- One pole of a robot's charging connection. Sprung shoes in a dock press on its outer face at each docking.
- Current: 10 A at 48 V.
- It is clamped to the ends of two brass sleeves, 8 mm across, 18 mm apart on a level line. The sleeves end flush with a plastic block.
- Datum: the sleeves' end faces, midway between them.
- Two M4 screws come through the sleeves from behind and reach 8.5 mm past the datum. Their ends must not touch the shoes.
- A rubber switch strip hangs 7.7 mm above the centreline.
- Indoors, with dust and frequent wiping contact.
- Two per robot, so 800 a year.

Ten amperes is little for a solid bar, so the screws and the wiping shoes decide the size. Brass C360 conducts well enough, cuts cleanly and takes a thread. Standard flat bar, 9.525 x 7.938 mm, is sawn to 32 mm, tapped and plated against tarnish.

The 9.525 mm side is the depth. It takes the full 8.5 mm of screw and still leaves the ends 1 mm below the outer face, so the shoes run on the contact alone. The 7.938 mm height matches the 8 mm sleeves and keeps 3.7 mm below the rubber strip. About 2 mm of brass remains above and below each thread.

Two M4 holes 18 mm apart stop the bar from turning, and 5 mm of brass lies beyond each. The bar is the same both ways round, so it cannot be fitted wrongly.

The part in CadQuery (millimetres):

```python
"""Charging contact."""

import cadquery as cq

CONTACT = (9.525, 32, 7.938)
CONTACT_PITCH = 18

result = (
    cq.Workplane("XY")
    .rect(CONTACT[1], CONTACT[2])
    .extrude(CONTACT[0])
    .pushPoints([(-CONTACT_PITCH / 2, 0), (CONTACT_PITCH / 2, 0)])
    .circle(4 / 2)
    .cutThruAll()
)
```
